Two of these pins in each robot, 600 a year, carry the ends of a link that pulls with up to 37 kN and swings slowly through 140°. The link's eye is 76 mm wide and turns on two taper rollers of 50 mm bore, with a 70 mm lip seal at each face, its lip outward; seal and clearance take 11 mm of the eye's width before each bearing. The fork's prongs have their outer faces 80 mm and their inner faces at least 41 mm from the middle, and 70 mm H7 bores. One prong has four M8 threads on a 92 mm circle in its outer face. In the other sits a cap, 70 mm outside and 50 inside, whose 10 mm end and a 2 mm shim must be drawn against the pin's end to preload the bearings. The surroundings are dusty.

One turned pin does four jobs: it fills one prong, gives a seal its track, seats both bearings and takes the pull of the preload. 42CrMo4 bar, quenched and tempered, can be hardened locally where the seal runs.

Under the head comes a sleeve of 69.96 mm, 53 mm long: 42 from the prong's outer face to the eye, and 11 for the seal. Its shoulder backs the first bearing. A plain 0.8 mm chamfer on the sleeve's leading edge, 68.4 mm across at its nose, could catch the seal's lip and turn it back as the pin goes in. That edge therefore has a smooth chamfer 2.1 mm deep and 4.5 mm long, about 25°, down to 65.8 mm; the lip runs about 8 mm from the shoulder, clear of it. The cap's inner end enters the other seal, and its designer is asked for the same chamfer there. The journal is 49.99 mm and 95 long, and ends 12 mm inside the far prong's outer face, to leave room for the cap's end and the shim. An M12 thread in its end draws the cap up.

If each prong takes 18.5 kN at its middle, 45 mm from the middle of the nearer bearing, the journal sees 833 N m, or 68 MPa. The head is 112 mm across and 10 thick, with four clearance holes for M8. Journal and sleeve are ground, the seal track is induction-hardened, and the rest is blackened.

The model, in CadQuery:

```python
"""Rear rod pin."""

import math
import cadquery as cq

LEAD_IN = 0.8
PITCH = {3: 0.5, 4: 0.7, 5: 0.8, 6: 1, 8: 1.25, 10: 1.5, 12: 1.75, 16: 2, 20: 2.5}
CLEARANCE = {3: 3.4, 4: 4.5, 5: 5.5, 6: 6.6, 8: 9, 10: 11, 12: 13.5, 16: 17.5, 20: 22}
SLIP = 0.04
SHIM = 2
BORE, SEAL_D, SEAL_WIDTH = 50, 70, 10  # 30210
EYE, HEAD_D, PCD, SCREWS = 38, 112, 92, 4  # eye: half the width of the part that holds the bearings
PRONG = 42
PIVOT_HEAD = 10
CAP_END = 10

SLEEVE = PRONG + SEAL_WIDTH + 1  # from a fork's outer face to the bearing
SEAL_LEAD = (2.1, 4.5)  # depth and length of the smooth chamfer that opens the seal's lip

# z = 0 is the underside of the head. The cap's screw draws the cap tight against a shim on the journal's end.
length = 2 * (EYE + PRONG) - CAP_END - SHIM
journal_r = (BORE - 0.01) / 2
seal_r = (SEAL_D - SLIP) / 2
head_r = HEAD_D / 2

outside = [
    (0, -length),
    (journal_r - LEAD_IN, -length),
    (journal_r, -length + LEAD_IN),
    (journal_r, -SLEEVE),
    (seal_r - SEAL_LEAD[0], -SLEEVE),
    (seal_r, -SLEEVE + SEAL_LEAD[1]),
    (seal_r, 0),
    (head_r - LEAD_IN, 0),
    (head_r, LEAD_IN),
    (head_r, PIVOT_HEAD - LEAD_IN),
    (head_r - LEAD_IN, PIVOT_HEAD),
    (0, PIVOT_HEAD),
]
pin = cq.Workplane("XZ").polyline(outside).close().revolve(360, (0, 0, 0), (0, 1, 0))

# Clearance holes for the head's screws
pin = (
    pin.faces(">Z")
    .workplane(origin=(0, 0, PIVOT_HEAD))
    .polarArray(PCD / 2, 15, 360, SCREWS)
    .hole(CLEARANCE[8], PIVOT_HEAD + 1)
)

# Tapped hole for the cap's screw, with its core drill's point
m, depth = 12, 28
drill = depth + 3 * PITCH[m]
core = round(m - PITCH[m], 1) / 2
point = core * math.tan(math.radians(90 - 140 / 2))
tapped = (
    cq.Workplane("XZ", origin=(0, 0, -length))
    .polyline([(0, 0), (m / 2, 0), (m / 2, depth), (core, depth), (core, drill), (0, drill + point)])
    .close()
    .revolve(360, (0, 0, 0), (0, 1, 0))
)

result = pin.cut(tapped)
```
